Job: hold a gimbal's roll motor under its frame, with the gimbal's controller behind it. Datum: roll axis, at the motor's rear face; x across, y aft, z up.

- Frame above: flat underside at z = 11, M2 screws at (±7, 8.5).
- Roll motor in front: 15 mm across, M1.6 threads at (±4.8, 0). Three thin bundles of leads leave its rear face within 2.2 mm of the axis and go straight back, through a bush of 5 mm.
- Controller behind: a board 35 wide, from z = -4.5 to 8.5, with M2 screws at (±11, 0). Its front is at y = 4.5.
- The top of the housing's nose begins behind the motor and rises aft: it lies 9.2 mm below the axis at y = 0.8, 8 mm at y = 2.5 and 7 mm at y = 10. Everything here moves up to 1.5 mm on soft dampers.

Motor, yoke and camera weigh about 30 g, centred some 20 mm ahead. A hard climb multiplies that by 2.4. Dry weather; 200 needed a year.

The part joins a level face to an upright one, so a bent angle does it. I cut it by laser from 1.5 mm 5052-H32, which takes a bend of 1.5 mm inside radius, and bend it once. Milling the same angle would waste most of a block.

The load is 0.03 x 9.81 x 2.4 x 20 = 14 N mm. At the row of holes 15.6 mm of width remains, with a section modulus of 5.9 mm³, so the stress is about 2.4 MPa.

The upright is 29 mm wide, which leaves 2.3 mm outside the controller's holes. It ends 5 mm below the axis with 2 mm corners, at least 3 mm above the nose, so the dampers can use their 1.5 mm. The flange runs 12 mm back over the controller, 1 mm above its board. One 5 mm hole on the axis takes the bush for the leads, and the motor's 1.8 mm holes sit level with it.

The part in CadQuery (millimetres):

```python
"""Gimbal hanger. Hangs from the frame above, with the roll motor in front and the controller behind."""

import cadquery as cq

M2_CLEAR = 2.4
M16_CLEAR = 1.8
EYE = cq.Vector(0, -176, 105.5)
PANCAKE_H = 7
PANCAKE_BOLT = 4.8
YOKE_T = 3.5
YOKE_Y = 11.5
YOKE_BACK = YOKE_Y + YOKE_T
LEAD_HOLE = 5
SHEET_T, BEND_R, HANGER_Y = 1.5, 1.5, YOKE_BACK + PANCAKE_H
HANGER_W, HANGER_FLANGE, HANGER_BOARD_X, HANGER_SCREWS = 29, 12, 11, [(side * 7, EYE.y + HANGER_Y + 8.5) for side in (1, -1)]
GUARD_Z = 116.5


def angle_section(plane, a, b):
    """The section of a bent sheet whose inner faces are the two axes, with legs of a and b."""
    return (
        cq.Workplane(plane)
        .moveTo(a, 0)
        .lineTo(BEND_R, 0)
        .tangentArcPoint((0, BEND_R), relative=False)
        .lineTo(0, b)
        .lineTo(-SHEET_T, b)
        .lineTo(-SHEET_T, BEND_R)
        .tangentArcPoint((BEND_R, -SHEET_T), relative=False)
        .lineTo(a, -SHEET_T)
        .close()
    )


HANGER_TOP, HANGER_DROP, HANGER_R = GUARD_Z - EYE.z, 5, 2

hanger = (
    angle_section(
        cq.Plane((0, SHEET_T, HANGER_TOP - SHEET_T), (0, 1, 0), (-1, 0, 0)),
        HANGER_FLANGE - SHEET_T,
        HANGER_TOP - SHEET_T + HANGER_DROP,
    )
    .extrude(HANGER_W / 2, both=True)
    .edges("|Y")
    .edges("<Z")
    .fillet(HANGER_R)
)

back_holes = (
    cq.Workplane("XZ")
    .circle(LEAD_HOLE / 2)
    .pushPoints([(-PANCAKE_BOLT, 0), (PANCAKE_BOLT, 0)])
    .circle(M16_CLEAR / 2)
    .pushPoints([(-HANGER_BOARD_X, 0), (HANGER_BOARD_X, 0)])
    .circle(M2_CLEAR / 2)
    .extrude(-SHEET_T)
)
top_holes = (
    cq.Workplane("XY", origin=(0, 0, HANGER_TOP))
    .pushPoints([(x, y - EYE.y - HANGER_Y) for x, y in HANGER_SCREWS])
    .circle(M2_CLEAR / 2)
    .extrude(-SHEET_T)
)

result = hanger.cut(back_holes).cut(top_holes)
```
